A cutter's shaft is a rod pressed flat, which cannot run in a round bearing. This piece makes it round on the crank's side. Positions are along the shaft, from the middle of the blade stack.

- Shaft: 9.8 × 2 mm flat up to 33 mm, changing evenly to 5 mm round at 39 mm.
- The blade stack ends at 24.7 mm and must be kept pressed together from this side. Its plastic spacers swell a little in hot water.
- Two fixed plastic bearings, at 25.8 to 29.2 mm and 36.3 to 39.3 mm, share one bore. It is 13.3 mm across at 38.8 mm and narrows by 0.5° a side towards the stack.
- Up to 209 N on one bearing, turned by hand in both directions.
- It is fitted from the flat end of the shaft.
- Juice, salt, hot water. 100,000 a year.

Running wet and unlubricated against a plastic bearing suits acetal, injection moulded.

One sleeve 14.1 mm long, from 24.7 to 38.8 mm, serves both bearings. It is 13 mm across at the outer end and narrows by 0.5° a side, following the bore with 0.3 mm of play on diameter. At 209 N on 13 × 2.5 mm the pressure is 6.4 MPa. The mould parts at the outer end, so no line crosses the running surface.

The bore is keyed to the flat. From 33 mm its mouth opens from 2 to 4.9 mm high, matching the shaft's run-out. The sleeve seats on that slope and stops the stack from moving outward. When the spacers swell, it can ride up the slope a little instead of crushing them.

A 7 mm core round the flat thins the middle, while the flat's edges still bear in the keyed slot beyond it.

CAD program (FreeCAD, mm):

```python
"""Sleeve. Turns with the shaft in two fixed bearings. Its mouth rides up the flat's run-out, which keeps
the stack closed and gives when hot water swells the spacers. Z runs along the shaft towards the crank, from the
sleeve's inner end, which lies 24.7 mm from the middle of the blade stack."""

from math import radians, tan
import FreeCAD as App
import Part
from FreeCAD import Vector

DRAFT = 0.5
ROD = 5
FLAT_W, FLAT_T, FLAT_R = 9.8, 2, 0.3  # the rod is pressed flat where it drives the blades
FLAT_END = 33
RUN_OUT = 6
BLADES, PITCH, BLADE_T = 12, 4, 0.6
JOURNAL = 13
CORING = 7
END_L = 2.4  # a thinner spacer without pegs shuts the last blade in
SLEEVE_L = 14.1
PUNCHED_PLAY = 0.15
SPREAD_PLAY = 0.3

Z = Vector(0, 0, 1)


def taper(height, angle=DRAFT):
    return height * tan(radians(angle))


BLADE_X = [(i - (BLADES - 1) / 2) * PITCH for i in range(BLADES)]
SLEEVE_X = BLADE_X[-1] + BLADE_T / 2 + END_L


def corners(width, height, radius, z):
    """Centre and start angle of each corner arc, counterclockwise."""
    x, y = width / 2 - radius, height / 2 - radius
    return [
        (Vector(x, y, z), 0),
        (Vector(-x, y, z), 90),
        (Vector(-x, -y, z), 180),
        (Vector(x, -y, z), 270),
    ]


def rounded_rect(width, height, radius, z):
    arcs = [
        Part.makeCircle(radius, centre, Z, angle, angle + 90)
        for centre, angle in corners(width, height, radius, z)
    ]
    edges = []
    for i, arc in enumerate(arcs):
        start = arcs[i - 1].valueAt(arcs[i - 1].LastParameter)
        end = arc.valueAt(arc.FirstParameter)
        edges += [Part.makeLine(start, end), arc]
    return Part.Wire(edges)


def flat_bore(play, z, length, angle):
    """Rounded slot that widens upwards from z, its corners being quarter cones."""
    width, height = FLAT_W + SPREAD_PLAY, FLAT_T + play
    x, y = width / 2, height / 2
    spread = taper(length, angle)
    top = z + length
    inner_x, inner_y = x - FLAT_R, y - FLAT_R

    across = Part.Face(Part.makePolygon([
        Vector(-inner_x, -y, z),
        Vector(-inner_x, y, z),
        Vector(-inner_x, y + spread, top),
        Vector(-inner_x, -y - spread, top),
        Vector(-inner_x, -y, z),
    ])).extrude(Vector(2 * inner_x, 0, 0))
    along = Part.Face(Part.makePolygon([
        Vector(-x, -inner_y, z),
        Vector(x, -inner_y, z),
        Vector(x + spread, -inner_y, top),
        Vector(-x - spread, -inner_y, top),
        Vector(-x, -inner_y, z),
    ])).extrude(Vector(0, 2 * inner_y, 0))

    cones = []
    for centre, start in corners(width, height, FLAT_R, z):
        cone = Part.makeCone(FLAT_R, FLAT_R + spread, length, centre, Z, 90)
        cone.rotate(centre, Z, start)
        cones.append(cone)
    return across.multiFuse([along] + cones).removeSplitter()


seat = FLAT_END - SLEEVE_X
mouth = FLAT_T + (ROD - FLAT_T) * (SLEEVE_L - seat) / RUN_OUT

sleeve = Part.makeCone(JOURNAL / 2 - taper(SLEEVE_L), JOURNAL / 2, SLEEVE_L)
sleeve = sleeve.makeChamfer(0.3, [e for e in sleeve.Edges if e.BoundBox.ZMax < 0.1])

run_out = Part.makeLoft(
    [
        rounded_rect(FLAT_W, FLAT_T, FLAT_R, seat),
        rounded_rect(FLAT_W, mouth, mouth / 2 - 0.1, SLEEVE_L),
    ],
    True,
)
coring = Part.makeCone(CORING / 2, CORING / 2 - taper(seat, 1), seat + 1)
bore = flat_bore(PUNCHED_PLAY, seat + 1, SLEEVE_L, DRAFT + 0.1)

result = (
    sleeve.cut(run_out)
    .cut(coring)
    .cut(bore)
    .cut(bore.mirror(Vector(0, 0, seat + 1), Z))
    .removeSplitter()
)
Part.show(result)
```
